- Housing of a battery that the wearer of a prosthetic hand changes with the other hand, without tools.
- Datum: the middle of the lower end of the back face.
- Inside go a pouch cell of 26 x 6.6 x 46 mm and its small board. The board's contact pads, 7.4 mm wide, face out of the lower end, 2 to 5.8 mm from the back. Its light shines forward, 7 mm up.
- The holder's tray is 30.6 mm wide, 68.3 mm high and 9 mm deep.
- At its foot a lip holds the battery's front: 20 mm wide, 1.4 mm thick, 1.6 mm high. The battery goes in there first, then swings back.
- At its head a springy catch, 10 mm wide, dips in from above. Its 0.8 mm barb ends up 1.7 mm behind the tray's front and 2.6 mm below its head wall.
- The tray's sides stand 5.5 mm over its floor. In the top 7 mm they drop to 3.5 mm, which leaves 5.5 mm of the battery's flanks free for the fingers.
- Worn on clothing or skin, sometimes dropped. 600 a year.

The tray allows 30 x 68 x 9 mm outside, and the cell takes most of it, so the walls are 1 mm. Sintered nylon is tough enough at that thickness, and needs no mould for the notch and the rebate.

The shell is open at the back, where the cell goes in and a plate is bonded. The front edges are rounded by 3 mm for the fingers.

The head is 3.8 mm thick because the catch works in it. A notch 11 mm wide has a ledge 2 mm behind the front face, and the barb drops in front of that ledge and keeps the battery from swinging out. The notch's floor slopes 0.7 mm deeper toward the back, so the barb has little to climb as the battery swings in. At its deepest the notch leaves 1.3 mm over the cell's room.

At the foot a rebate takes the lip with 0.35 mm of play and has its own 1 mm wall inside. Openings for the contacts and the light complete it.

The model, in FreeCAD:

```python
"""Battery shell. Round along its flanks and its head, which has the notch and the ledge for the catch. A finger and thumb grip it near the head, where the sides of the holder's tray are lower."""

import FreeCAD as App
import Part
from FreeCAD import Vector

PACK_W, PACK_T, PACK_H, PACK_WALL, PACK_R = 30, 9, 68, 1, 3
PACK_HEAD, PACK_LIGHT, PACK_LIGHT_Z = 3, (2.6, 1.2), 7  # head: its wall, which holds the catch's notch, before the barb's height is added
CELL_CONTACT = (8, 4, 5)
CATCH_W = 10
CATCH_BARB = 0.8
CATCH_NOTCH = 1.5
CATCH_LEDGE = 2
CATCH_RELIEF = 0.7  # the notch runs out through the battery's back, so much deeper there, and passes under the barb as the battery swings in
TOE_W, TOE_T, TOE_H, TOE_PLAY = 20, 1.4, 1.6, 0.35  # the lip that holds a battery's lower end


def block(x0, x1, y0, y1, z0, z1):
    """A box between six planes."""
    return Part.makeBox(abs(x1 - x0), abs(y1 - y0), abs(z1 - z0), Vector(min(x0, x1), min(y0, y1), min(z0, z1)))


w, (contact_w, contact_t, _) = PACK_W / 2, CELL_CONTACT
part = block(-w, w, 0, PACK_T, 0, PACK_H)
part = part.makeFillet(PACK_R, [e for e in part.Edges if e.CenterOfMass.y > 0.1 and e.CenterOfMass.z > 0.1])

cavity = block(-w + PACK_WALL, w - PACK_WALL, -PACK_T, PACK_T - PACK_WALL, PACK_WALL, PACK_H - PACK_HEAD - CATCH_BARB)
cavity = cavity.makeFillet(PACK_R - PACK_WALL, [e for e in cavity.Edges if e.BoundBox.ZLength > 1 and e.CenterOfMass.y > 0])
part = part.cut(cavity)

notch_z, ledge = PACK_H - CATCH_NOTCH, PACK_T - CATCH_LEDGE
notch_x = CATCH_W / 2 + 0.5
points = [(0, PACK_H), (0, notch_z - CATCH_RELIEF), (ledge, notch_z), (ledge, notch_z - 1), (PACK_T, notch_z - 1), (PACK_T, PACK_H), (0, PACK_H)]
notch = Part.Face(Part.makePolygon([Vector(-notch_x, y, z) for y, z in points]))
part = part.cut(notch.extrude(Vector(2 * notch_x, 0, 0)))

# the rebate for the holder's lip
rebate_wall, rebate = [
    block(-TOE_W / 2 - TOE_PLAY - wall, TOE_W / 2 + TOE_PLAY + wall, PACK_T - TOE_T - TOE_PLAY - wall, PACK_T, 0, TOE_H + TOE_PLAY + wall)
    for wall in (PACK_WALL, 0)
]
part = part.fuse(rebate_wall).removeSplitter().cut(rebate)
part = part.cut(block(-contact_w / 2, contact_w / 2, 0, 2 + contact_t, 0, PACK_WALL))

# low-charge light
r = PACK_LIGHT[1] / 2
c = PACK_LIGHT[0] / 2 - r
z0, z1 = PACK_LIGHT_Z - r, PACK_LIGHT_Z + r
slot = Part.Wire([
    Part.LineSegment(Vector(-c, PACK_T, z0), Vector(c, PACK_T, z0)).toShape(),
    Part.Arc(Vector(c, PACK_T, z0), Vector(c + r, PACK_T, PACK_LIGHT_Z), Vector(c, PACK_T, z1)).toShape(),
    Part.LineSegment(Vector(c, PACK_T, z1), Vector(-c, PACK_T, z1)).toShape(),
    Part.Arc(Vector(-c, PACK_T, z1), Vector(-c - r, PACK_T, PACK_LIGHT_Z), Vector(-c, PACK_T, z0)).toShape(),
])
part = part.cut(Part.Face(slot).extrude(Vector(0, -PACK_WALL, 0)))

result = part.removeSplitter()
Part.show(result)
```
